We need the rear half of a tilting camera housing for a toy drone, 100,000 a year. Take the tilt axis as x and the line of sight as +z, in mm. The front half, 19.4 wide and 14 high, meets it at z 0 and takes two 1.4 × 5 screws from behind at (±6.4, 0), with heads 2.7 across. Two 4 mm trunnions on the tilt axis start at x ±8.7 and are glued between the halves. Foam friction washers of 10.2 mm press on the housing's ends at x ±10.6. An 8 × 8 camera module has its back at z 1.4 and must not rattle; its ribbon, 4 wide, leaves rearward. The housing tilts through 92° by hand, past a fixed wall 7.2 behind the axis. A notch in that wall, 8 wide and open from 1 below the axis upward, lets the ribbon through.

The wall 7.2 mm behind the axis decides the outside. A box would catch it when tilting, so the back is a half-round of 7 mm radius about the tilt axis, and its distance from the wall stays the same at every angle.

It is moulded in ABS with 1 mm walls. The parting runs through the tilt axis, so the trunnion seats are half-rounds that draw straight and need no slides. Half-drums 10.4 mm across stand out to x ±10.6 and give the washers a flat face.

The screw heads sit in deep wells, 1.3 mm from the joint, so a 5 mm screw has 3.7 mm left for the front half. Two fingers reach 0.6 mm past the joint, to hold the module down as the screws close. Each presses on a 4 × 2 mm strip of 1.2 mm foam, stuck along the edge of the module's back, and squeezes it to 0.8 mm. Fingers that only touched the back would have no squeeze, and a module 0.1 mm too thin would rattle; the foam is then still squeezed by 0.3 mm. A 5 × 1.4 mm slot between the fingers lets the ribbon out on the centreline.

CAD program (build123d, mm):

```python
"""Camera back."""

import math
from build123d import *

WALL = 0.9
PLATE = 1
DRAFT = 0.8
PAD_GAP = 0.8
FINE_CLEAR = 1.6
FINE_HEAD = 2.8
CHEEK_X = 11.4
CAMERA_WIDTH = 19.4
CAMERA_HEIGHT = 14
CAMERA_CORNER = 2.2
DRUM_D = 10.4
DRUM_END = CHEEK_X - PAD_GAP
SENSOR_Z = (1.4, 4.4)
TRUNNION_D = 4
TRUNNION_IN = 8.7
CAMERA_SCREW_X, CAMERA_SEAT, RIBBON_SLOT = 6.4, -1.3, (5, 1.4)


def pairs(*points):
    return [(side * x, *rest) for x, *rest in points for side in (1, -1)]


def box(x0, x1, y0, y1, r=0):
    return [(x, y, r) for x, y in ((x0, y0), (x1, y0), (x1, y1), (x0, y1))]


def anticlockwise(points):
    area = sum(a[0] * b[1] - a[1] * b[0] for a, b in zip(points, points[1:] + points[:1]))
    return points if area > 0 else points[::-1]


def inset(points, by):
    """The outline moved inward."""
    points, moved = anticlockwise(points), []
    for a, p, b in zip(points[-1:] + points, points, points[1:] + points[:1]):
        u, v = Vector(p[0] - a[0], p[1] - a[1]).normalized(), Vector(b[0] - p[0], b[1] - p[1]).normalized()
        shift = Vector(-u.Y - v.Y, u.X + v.X) * (by / (1 + u.dot(v)))
        radius = max(p[2] - math.copysign(1, u.cross(v).Z) * by, 0.3) if p[2:] and p[2] else 0
        moved.append((p[0] + shift.X, p[1] + shift.Y, radius))
    return moved


def outline(points, plane=Plane.XY):
    points = anticlockwise(points)
    with BuildSketch(plane) as sketch:
        Polygon(*[p[:2] for p in points], align=None)
        for p in points:
            if p[2:] and p[2]:
                fillet(sketch.vertices().sort_by_distance((p[0], p[1], 0))[0], p[2])
    return sketch.sketch


def lean(height, draft=DRAFT):
    return abs(height) * math.tan(math.radians(draft))


def prism(points, z0, z1, draft=DRAFT, mode=Mode.ADD, plane=Plane.XY):
    """The outline at z0, drawn to z1 and narrowing by the draft."""
    if draft:
        loft([outline(points, plane.offset(z0)), outline(inset(points, lean(z1 - z0, draft)), plane.offset(z1))], ruled=True, mode=mode)
    else:
        extrude(outline(points, plane.offset(z0)), z1 - z0, dir=plane.z_dir, mode=mode)


def turned(profile, at=(0, 0), mode=Mode.ADD):
    """A half section (radius, z), revolved about an upright axis."""
    revolve(outline(profile, Plane((*at, 0), x_dir=(0, 1, 0), z_dir=(1, 0, 0))), Axis((*at, 0), (0, 0, 1)), mode=mode)


def post(at, d, z0, z1, draft=DRAFT, mode=Mode.ADD):
    """A round boss, or the hole of a core pin: d at z0, narrowing toward z1."""
    turned([(0, z0), (d / 2, z0), (d / 2 - lean(z1 - z0, draft), z1), (0, z1)], at, mode)


def bore(at, d, z0, z1, lead=0.0, draft=0.0):
    """A hole from its mouth at z0, with a lead-in."""
    mouth = [(d / 2 + lead, z0), (d / 2, z0 + math.copysign(lead, z1 - z0))] if lead else [(d / 2, z0)]
    turned([(0, z0), *mouth, (d / 2 - lean(z1 - z0, draft), z1), (0, z1)], at, Mode.SUBTRACT)


def rod(plane, d, length, mode=Mode.ADD):
    with BuildSketch(plane) as sketch:
        Circle(d / 2)
    extrude(sketch.sketch, length, mode=mode)


CAMERA_BOX = box(-CAMERA_WIDTH / 2, CAMERA_WIDTH / 2, -CAMERA_HEIGHT / 2, CAMERA_HEIGHT / 2, CAMERA_CORNER)


def drums(way):
    """The halves of the two drums on the tilt axis, solid and drafted from the parting."""
    with BuildPart() as drum:
        rod(Plane.YZ.offset(-DRUM_END - 1), DRUM_D, 2 * DRUM_END + 2)
        prism(box(-DRUM_END, DRUM_END, -8, 8), 0, way * 8, mode=Mode.INTERSECT)
    return drum.part


def trunnion_seat(side, mode=Mode.SUBTRACT):
    rod(Plane((side * (TRUNNION_IN - 0.2), 0, 0), z_dir=(side, 0, 0)), TRUNNION_D + 0.05, 6, mode)


def camera_dome(wall=0.0):
    with BuildPart() as dome:
        rod(Plane.YZ.offset(-12), CAMERA_HEIGHT - 2 * wall - 0.02, 24)
        prism(inset(CAMERA_BOX, wall), 0, -8, mode=Mode.INTERSECT)
    return dome.part


with BuildPart() as inside:
    for at in pairs((CAMERA_SCREW_X, 0)):
        post(at, 4.7, 0, -8, -0.6)
    add(camera_dome(WALL / 2), mode=Mode.INTERSECT)
with BuildPart() as back:
    add(camera_dome())
    add(drums(-1))
    add(camera_dome(PLATE), mode=Mode.SUBTRACT)
    add(inside.part)
    for side in (1, -1):  # two fingers hold the module down, through squeezed foam
        prism(box(-1.5, 1.5, side * 2.6, side * 3.6), SENSOR_Z[0] - PAD_GAP, -5.6, -0.6)
        trunnion_seat(side)
    for at in pairs((CAMERA_SCREW_X, 0)):
        post(at, FINE_HEAD, CAMERA_SEAT, -8, -0.6, Mode.SUBTRACT)
        bore(at, FINE_CLEAR, 0, CAMERA_SEAT)
    prism(box(-RIBBON_SLOT[0] / 2, RIBBON_SLOT[0] / 2, -RIBBON_SLOT[1] / 2, RIBBON_SLOT[1] / 2), -5, -8, 0, Mode.SUBTRACT)

result = back.part
```
